A small motor in a robot's arm drives a mitre gear at the wrist through this shaft, which runs inside a hollow one. Positions are distances behind the wrist's centre.

- Mitre gear: 15 mm keyed bore, from 16 to 38; it must not be passed at the front. A 1 mm washer, 28 mm across, lies behind it and needs a shoulder.
- Front support: a bearing on the gear's hub, from 31 to 38.
- Hollow shaft: 20 mm bore, from 40 to 354.
- Rear bearing: 15 × 32 × 9, from 358 to 367, free to float in its housing.
- Lip seal for a 15 mm shaft: from 368 to 375.
- Coupling hub: 15 mm keyed bore, from 379 to 404.
- Both keys are 5 × 5 × 18.
- Torque 18 Nm at peak, up to 5,500 rpm, in oil.

400 a year.

Both ends must fit 15 mm bores, and the middle has to pass through a 20 mm one. The shaft is therefore 17 mm between two 15 mm ends. This leaves 1.5 mm all round inside the hollow shaft and makes the two shoulders, at 39 for the washer and at 358 for the rear bearing.

C45 bright bar is strong enough: at a keyway, where a 12 mm core is left, 18 Nm gives 53 MPa. Between bearings 328 mm apart, a 17 mm bar first whirls near 19,000 rpm, far above 5,500.

Only the ends are turned, and the middle stays as drawn. The seal would wear a soft shaft, so its track is induction-hardened, and then both ends are ground to 15.01. The front end stops at 17, just inside the gear. The two keyways take the 18 mm keys.

In a sharp corner a grinding wheel leaves a radius, which can hold the washer off its shoulder. Each 15 mm end therefore has an undercut at the shoulder, 2 mm wide and 0.2 mm deep; the 14.6 mm left there is still more than the core at a keyway.

The seal goes on over the rear end, where the open keyway and the edge of a chamfer of only 0.3 mm would cut its lip. It is therefore fitted over a thin sleeve with a tapered nose, which covers both until the lip is past them. The sleeve is then drawn off to the rear, before the key and the coupling hub go on.

The part in build123d (millimetres):

```python
"""Inner shaft. z = 0 is the wrist's centre, and distances behind it are negative."""

import math
from collections import namedtuple
from build123d import *

PUSH = 0.01
REGISTER = 0.1


def face_of(points, radius=0):
    """A closed outline; a point's third number is its own corner radius."""
    face = Face(Wire.make_polygon([p[:2] for p in points]))
    for p in points:
        if r := p[2] if len(p) > 2 else radius:
            face = face.fillet_2d(r, [min(face.vertices(), key=lambda v: math.dist((v.X, v.Y), p[:2]))])
    return face if face.normal_at().Z > 0 else -face


def slot(length, width, x=0):
    with BuildSketch(mode=Mode.PRIVATE) as sketch:
        with Locations((x, 0)):
            SlotOverall(length, width)
    return sketch.face()


def turn(profile, at=Plane.XY, mode=Mode.ADD):
    revolve(face_of(profile).moved(at.location * Plane.XZ.location), Axis(at.origin, at.z_dir), mode=mode)


def pad(face, z0, z1, at=Plane.XY, mode=Mode.ADD):
    faces = face if isinstance(face, list) else [face]
    extrude([f.moved(at.offset(z0).location) for f in faces], z1 - z0, dir=at.z_dir, mode=mode)


Plug = namedtuple("Plug", "thread pitch d length")
POWER_PLUG = Plug(23, 1, 27, 56)
Motor = namedtuple("Motor", "size length flange spigot circle screw shaft_d shaft_l key rotor_d plug play", defaults=(REGISTER,))
A6_MOTOR = Motor(100, 170, 10, 80, 100, 6, 19, 40, 6, 58, POWER_PLUG)  # inside the arm, on the wrist
Key = namedtuple("Key", "width height shaft hub")  # DIN 6885, with its depths in shaft and hub
KEYS = {5: Key(5, 5, 3, 2.3), 6: Key(6, 6, 3.5, 2.8), 8: Key(8, 7, 4, 3.3), "8 low": Key(8, 5, 3.1, 2.1), 10: Key(10, 8, 5, 3.3), 14: Key(14, 9, 5.5, 3.8)}
CORD_GROOVE = (3.3, 1.9)
DRUM_X = -345
A6_MOTOR_X = -460
SHAFT_GROOVE = (16.2, 1.1)
IDLER_GROOVE = (37, 1.6)
Round = namedtuple("Round", "outer inner edge", defaults=(None, 0.5))
Keyway = namedtuple("Keyway", "key d z0 z1")


def contour(steps, edge, sign):
    """The (radius, z) outline of a stepped shaft (sign 1) or bore (sign -1), with its free edges broken."""
    z, points = steps[0], []
    sizes, ends = [d for d, _ in steps[1:]], [steps[0], *(end for _, end in steps[1:])]
    edges = [{CORD_GROOVE[0]: 0.2, SHAFT_GROOVE[1]: 0, IDLER_GROOVE[1]: 0}.get(round(b - a, 2), edge) for a, b in zip(ends, ends[1:])]  # grooves for rings keep their edges
    for k, (d, end) in enumerate(steps[1:]):
        r = d / 2
        first, last = ((min(edges[j], abs(d - sizes[j]) / 2) * (sign * (d - sizes[j]) > 0.2) if 0 <= j < len(sizes) else edge) * (d > 0) for j in (k - 1, k + 1))
        points += [(r - sign * first, z), (r, z + first), (r, end - last), (r - sign * last, end)]
        z = end
    return [p for p, q in zip(points, [None, *points]) if q is None or math.dist(p, q) > 1e-6]


def half_section(shape):
    outer = contour(shape.outer, shape.edge, 1)
    inner = contour(shape.inner, shape.edge, -1) if shape.inner else [(0, outer[0][1]), (0, outer[-1][1])]
    return outer + inner[::-1]


def key_plane(way):
    """The floor of a keyway on the +x side of a shaft."""
    return Plane((way.d / 2 - way.key.shaft, 0, (way.z0 + way.z1) / 2), x_dir=(0, 0, 1), z_dir=(1, 0, 0))


def shaft_keyways(*ways):
    for way in ways:
        pad(slot(way.z1 - way.z0, way.key.width), 0, way.key.height, key_plane(way), Mode.SUBTRACT)


JAW_GAP = 16
INNER_REAR_X = DRUM_X - 22
INNER_WASHER_X = (-39, -38)
INNER_D, INNER_X, SMALL_KEY_L = 15, (A6_MOTOR_X + A6_MOTOR.shaft_l + JAW_GAP, -17), 18
UNDERCUT_D, UNDERCUT_W = INNER_D - 0.4, 2  # at each shoulder, where the grinding wheel would leave a radius
INNER_SHAFT = Round([INNER_X[0], (INNER_D + PUSH, INNER_REAR_X + 9 - UNDERCUT_W), (UNDERCUT_D, INNER_REAR_X + 9), (17, INNER_WASHER_X[0]),
                     (UNDERCUT_D, INNER_WASHER_X[0] + UNDERCUT_W), (INNER_D + PUSH, INNER_X[1])], None, 0.3)
INNER_KEYWAYS = [Keyway(KEYS[5], INNER_D, z, z + SMALL_KEY_L) for z in (INNER_X[0] + 3, INNER_X[1] - 19.5)]

with BuildPart() as shaft:
    turn(half_section(INNER_SHAFT))
    shaft_keyways(*INNER_KEYWAYS)

result = shaft.part
```
